Both halves of a charcoal grill have an air inlet or outlet that the user opens, throttles and shuts by turning one cover, 40,000 covers a year. The shell is a sphere of 152 mm outside radius with three 14.5 mm ports, evenly spaced at 20 mm from a central fixing; that centre is the datum. There a sleeve, 8 mm thick and 2 mm long, is clamped to the shell, and a 12 mm wave washer presses the cover down with about 30 N. A soft grip pushes on from outside; its slot takes a tongue 6 mm wide, 13 mm long and 1.2 mm thick, and has a pocket for barbs 5 mm in. The metal gets hot, and rain and grease reach it.

A flat cover would gape 33.5²/(2 × 152) = 3.7 mm at its edge on this sphere. I therefore dish the disc to the shell's own radius, so that it lies on the metal at every angle and needs no gasket.

It has three 14.5 mm holes that match the ports. A turn of 60° puts solid metal over them, with 5.5 mm to spare between neighbouring holes, and the 67 mm diameter covers them by 6 mm at the outside. The 8.3 mm bore turns freely on the sleeve.

An arm 13 mm wide rises from the edge and ends in an upright tongue 47 mm from the centre, which gives the finger leverage over the washer's friction and lifts the grip off the hot shell. The tongue has a 0.7 mm barb on each edge to hold the grip.

Stainless 304, 1.2 mm thick, fits the slot and needs no paint, which turning would scrape off. It is blanked with its tab, then dished, flanged and pierced in the press.

CAD program (FreeCAD, mm):

```python
"""Vent disc, drawn about the centre of the shell's sphere: the central fixing is at z = 152 on the shell's outside, and z points outward."""

import FreeCAD as App
import Part
from FreeCAD import Vector
from math import atan2, cos, radians, sin, sqrt

SHELL_R = 152
DISC_D, DISC_T, PORT_D, PORT_R = 67, 1.2, 14.5, 20
DISH_R, TAB_R, TAB_W, TAB_BEND, TAB_RISE, TAB_UP = 35.5, 47, 13, 1.5, 3.5, 2.5
TAB_Z = sqrt(SHELL_R**2 - DISH_R**2)
GRIP_Z = TAB_Z + TAB_RISE + TAB_UP
TONGUE_W, TONGUE_H, BARB, BARB_Z = 6, 13, 0.7, 5  # a barb on each edge snaps into a pocket of the grip
TONGUE = [(TONGUE_W / 2, 0), (TONGUE_W / 2, BARB_Z), (TONGUE_W / 2 + BARB, BARB_Z), (TONGUE_W / 2 - BARB, TONGUE_H)]  # y, z
DISC_BORE = 8.3

UPRIGHT = TAB_R + DISC_T / 2
SLOPE = atan2(TAB_RISE, UPRIGHT - DISH_R)  # of the rising arm
DISH_BEND, ARM_BEND = 4 * TAB_BEND, TAB_BEND + DISC_T  # radii on the underside


def both_sides(half):
    return half + [(-x, y) for x, y in reversed(half)]


def bend_centres():
    """Centres of the bends from dish to arm and from arm to tongue, as x, z."""
    x, z = DISH_R - DISH_BEND * sin(SLOPE), TAB_Z + DISH_BEND * cos(SLOPE)
    along = x * cos(SLOPE) + z * sin(SLOPE)
    run = sqrt(along**2 - x**2 - z**2 + (SHELL_R + DISH_BEND) ** 2) - along
    dish = (x + run * cos(SLOPE), z + run * sin(SLOPE))
    arm = (UPRIGHT - ARM_BEND, TAB_Z + TAB_RISE + ARM_BEND * (1 - sin(SLOPE)) / cos(SLOPE))
    return dish, arm


def sheet_points(t):
    """Ends of the dish, the rising arm and the upright tongue, at height t in the sheet."""
    (dx, dz), (ax, az) = bend_centres()
    scale = (SHELL_R + t) / (SHELL_R + DISH_BEND)
    return [
        Vector(dx * scale, 0, dz * scale),
        Vector(dx + (DISH_BEND - t) * sin(SLOPE), 0, dz - (DISH_BEND - t) * cos(SLOPE)),
        Vector(ax + (ARM_BEND - t) * sin(SLOPE), 0, az - (ARM_BEND - t) * cos(SLOPE)),
        Vector(UPRIGHT - t, 0, az),
        Vector(UPRIGHT - t, 0, GRIP_Z + TONGUE_H),
    ]


def line(start, end):
    return Part.LineSegment(start, end).toShape()


def arc(start, end, centre):
    """The shorter arc about centre."""
    outward = (start + end) * 0.5 - centre
    middle = centre + outward * ((start - centre).Length / outward.Length)
    return Part.Arc(start, middle, end).toShape()


under, upper = sheet_points(0), sheet_points(DISC_T)
dish_centre, arm_centre = [Vector(x, 0, z) for x, z in bend_centres()]
origin, axis = Vector(0, 0, 0), Vector(0, 0, 1)
under_top, upper_top = Vector(0, 0, SHELL_R), Vector(0, 0, SHELL_R + DISC_T)

profile = Part.Wire([
    arc(under_top, under[0], origin),
    arc(under[0], under[1], dish_centre),
    line(under[1], under[2]),
    arc(under[2], under[3], arm_centre),
    line(under[3], under[4]),
    line(under[4], upper[4]),
    line(upper[4], upper[3]),
    arc(upper[3], upper[2], arm_centre),
    line(upper[2], upper[1]),
    arc(upper[1], upper[0], dish_centre),
    arc(upper[0], upper_top, origin),
    line(upper_top, under_top),
])
disc = Part.Face(profile).revolve(origin, axis, 360)
disc = disc.rotated(origin, axis, 180)  # keeps the seam out of the tab

# the round disc with its one tab
height = GRIP_Z + 2 * TONGUE_H
outline = Part.makeCylinder(DISC_D / 2, height).fuse(
    Part.makeBox(TAB_R + DISC_T, TAB_W, height, Vector(0, -TAB_W / 2, 0))
)
disc = disc.common(outline)

# the tab narrows to the barbed tongue
waste_x = TAB_R - 2 * DISC_T
points = [Vector(waste_x, y, GRIP_Z + z) for y, z in both_sides(TONGUE)]
tongue = Part.Face(Part.makePolygon(points + points[:1])).extrude(Vector(4 * DISC_T, 0, 0))
waste = Part.makeBox(4 * DISC_T, 2 * TAB_W, 2 * TONGUE_H, Vector(waste_x, -TAB_W, GRIP_Z)).cut(tongue)
disc = disc.cut(waste)

ports = [
    Part.makeCylinder(PORT_D / 2, height, Vector(PORT_R * cos(radians(a)), PORT_R * sin(radians(a)), 0))
    for a in (0, 120, 240)
]
bore = Part.makeCylinder(DISC_BORE / 2, height)

result = disc.cut(ports).cut(bore)
Part.show(result)
```
